The lid closes the battery case of a brick-compatible quadcopter and is also its main building plate, with 30,000 needed a year. From the front edge of the tray's rim, on the centre line, the rim measures 54.9 × 29.7 mm outside and is 0.9 mm wide; a ridge 0.4 mm high runs along its middle, for the ultrasonic weld to melt. Ribs stand 1.5 mm above the rim, with their outer faces 13.85 mm from the centre line, and the taped cells may swell to 8.5 mm above it. The top must lie 9.5 mm above the rim, level with the roof in front, and carry on that roof's grid of studs 4.8 mm across and 1.7 mm high at 8 mm pitch, in four columns about the centre line with the first row 4.7 mm from the front, while a thumb presses a brick on with 30 N.

Top and swollen cells leave 9.5 - 8.5 = 1.0 mm, and the roof takes all of it. The side walls are 0.9 mm, to match the rim. They pass the tray's ribs with 0.1 mm on each side, so the ribs lead the lid into place.

Six rows of four give 24 studs. Each has a 3.0 mm bore as deep as the stud is high. That leaves a 0.9 mm ring instead of a thick lump that would sink as it cools.

The lid is moulded in PC-ABS between two plates, with no slides, and gated at the tail. It is welded to the tray, which closes the case round the cells for good. Inside corners have a 0.45 mm radius, and the upper tail edge a 3.5 mm one.

The roof may sag about 0.6 mm under the thumb. New cells have room for that; fully swollen ones would be touched. This is still to be tested.

The model, in build123d:

```python
"""Battery lid. x runs to the tail and z up; the front edge of the tray's rim lies at x = -18.7, z = 24, with y = 0 on the centre line."""

from build123d import *

DRAFT, LEAST_DRAFT = 0.7, 0.6
PITCH = 8
STUD_D, STUD_H, STUD_BORE = 4.8, 1.7, 3.0
DECK = 13.8
ROOF = 33.5
BLOCK_BACK = -18.7
STUD_X0, BLOCK_ROWS, BATTERY_ROWS, STUD_COLUMNS = -30, 2, 6, 4
PACK_FRONT, PACK_BACK, PACK_HALF, PACK_SEAM, PACK_WALL, PACK_TAIL_R = BLOCK_BACK, 36.2, 14.85, 24, 0.9, 3.5
PACK_EDGE = 0.7
CELL_T = 8.2
CELL_ROOM = 1.4  # over the stack: 0.1 for its two tapes, and 8% for swelling
LID_ROOF_T = ROOF - (DECK + PACK_WALL + 2 * CELL_T + CELL_ROOM)


def prism(plan, z0, z1, lean=DRAFT):
    """The plan at z0, carried to z1 with its sides leaning in by the draft."""
    with BuildPart() as solid:
        for face in plan.faces():
            face = face if face.normal_at().Z * (z1 - z0) > 0 else -face
            extrude(Pos(Z=z0) * face, abs(z1 - z0), taper=lean)
    return solid.part


def oblong(x0, x1, y0, y1, r=0):
    """A rectangle between two corners."""
    with BuildSketch() as plan:
        with Locations(((x0 + x1) / 2, (y0 + y1) / 2)):
            RectangleRounded(abs(x1 - x0), abs(y1 - y0), r) if r else Rectangle(abs(x1 - x0), abs(y1 - y0))
    return plan.sketch


def studs(first_row, rows):
    """Hollow studs on the roof, on the grid that it shares with the roof in front."""
    with BuildPart() as stud:
        with Locations((0, 0, ROOF - 0.6)):
            Cylinder(STUD_D / 2, STUD_H + 0.6, align=(Align.CENTER, Align.CENTER, Align.MIN))
        with Locations((0, 0, ROOF + STUD_H)):
            Hole(STUD_BORE / 2, STUD_H)
        chamfer(stud.edges().group_by(Axis.Z)[-1].sort_by(SortBy.RADIUS)[-1], 0.15)
    return [Pos(STUD_X0 + (first_row + i) * PITCH, (k - (STUD_COLUMNS - 1) / 2) * PITCH) * stud.part for i in range(rows) for k in range(STUD_COLUMNS)]


def lid_cup(inset=0):
    """The outside of the lid, or with an inset the room in it; the tail end is rounded over."""
    with BuildPart() as cup:
        add(prism(oblong(PACK_FRONT + inset, PACK_BACK - inset, inset - PACK_HALF, PACK_HALF - inset), PACK_SEAM, ROOF - inset * LID_ROOF_T / PACK_WALL, LEAST_DRAFT))
        fillet(cup.edges().group_by(Axis.Z)[-1].sort_by(Axis.X)[-1], PACK_TAIL_R - inset)
        fillet([e for e in cup.edges() if e.center().Z > PACK_SEAM + 1], PACK_WALL / 2 if inset else PACK_EDGE)
    return cup.part


with BuildPart() as lid:
    add(lid_cup())
    add(lid_cup(PACK_WALL), mode=Mode.SUBTRACT)
    add(studs(BLOCK_ROWS, BATTERY_ROWS))

result = lid.part
```
